- Job: floor panel in the open belly of a cargo drone. Fuel units hang under it, and it is the ground plane of a whip antenna.
- Datum: x from the centre line, y aft from the middle of the rotors.
- It lies on two 25.4 mm square rails at x = ±58.4, with M3 threads at y = -40, 105 and 256.
- Room: side plates at x = ±71.1; bulkhead at y = -56.8; belt space from y = 288.
- Four M4 screws in the rails, at y = 187 and 223, must be reached from above with the panel fitted.
- M3 fixings for the units, all at x = 30: y = -29 and 5, 28 and 96, 119 and 173, 228 and 260.
- Antenna: M6 stud at x = -30, y = -30.
- Load: 160 g in all, with vibration and 2 g landings.
- Five a year.

The load is tiny, so the panel is mainly a hole pattern that has to be in the right place. One flat laser-cut sheet of 6061-T6 does that without tooling. It is 1.52 mm thick and spans only 91 mm between the rails' inner faces.

It measures 141.2 x 320 mm, which leaves 0.5 mm to each side plate and 20 mm to the belt space. Six 3.4 mm holes take the rail screws. Four 9 mm holes let a key and screw head through to the M4 screws below.

The units must come off from underneath, so their threads have to stay in the sheet. At this thickness a tapped M3 hole has only three turns. The eight fixings are therefore 4.2 mm holes for clinch nuts, drilled after the laser cut. A 6.6 mm hole takes the antenna stud. There are no lightening windows, so the ground plane stays whole around it.

The model, in FreeCAD:

```python
"""Tray."""

import FreeCAD as App
import Part
from FreeCAD import Vector

BOTH = (1, -1)
CLEAR = {3: 3.4, 4: 4.5, 5: 5.5, 6: 6.6}
THIN = 1.52
PLATE = 1.9
CLINCH_D = 4.2

HALF_W = 73
BELLY_Z = 350
INNER = HALF_W - PLATE
RAIL = 25.4
RAIL_X = INNER - RAIL / 2
FLOOR_Z = BELLY_Z + RAIL
TRAY_YS, TRAY_ROW = (-52, 268), (-40, 105, 256)
HOOP_YS = (-410, 205)
CLAMP_PITCH = 36
ACCESS_D = 9
FOOT_OUT = 5
PUMP, PUMP_AT = (58, 24, 26), (30, 62, FLOOR_Z)
SOLENOID, SOLENOID_AT = (24, 18, 28), (30, -12, FLOOR_Z)
FILTER, FILTER_AT = (44, 14, 17), (30, 146, FLOOR_Z)
COCK, COCK_AT = (22, 14, 16), (30, 244, FLOOR_Z)
WHIP_AT = (-30, -30)


def through(points, d, thickness):
    return [Part.makeCylinder(d / 2, thickness, Vector(x, y, 0)) for x, y in points]


def feet(size, at):
    return [(at[0], at[1] + s * (size[0] / 2 + FOOT_OUT)) for s in BOTH]


CLAMP_YS = [y + s * CLAMP_PITCH / 2 for y in HOOP_YS for s in BOTH]
TRAY_SCREWS = [(s * RAIL_X, y) for y in TRAY_ROW for s in BOTH]
FUEL_FEET = feet(PUMP, PUMP_AT) + feet(SOLENOID, SOLENOID_AT) + feet(FILTER, FILTER_AT) + feet(COCK, COCK_AT)
TRAY_NUT_HOLES = through(FUEL_FEET, CLINCH_D, THIN)

half = INNER - 0.5
part = Part.makeBox(2 * half, TRAY_YS[1] - TRAY_YS[0], THIN, Vector(-half, TRAY_YS[0], 0))
holes = through(TRAY_SCREWS, CLEAR[3], THIN)
holes += through([(s * RAIL_X, y) for y in CLAMP_YS[2:] for s in BOTH], ACCESS_D, THIN)
holes += TRAY_NUT_HOLES
holes += through([WHIP_AT], CLEAR[6], THIN)

result = part.cut(holes)
Part.show(result)
```
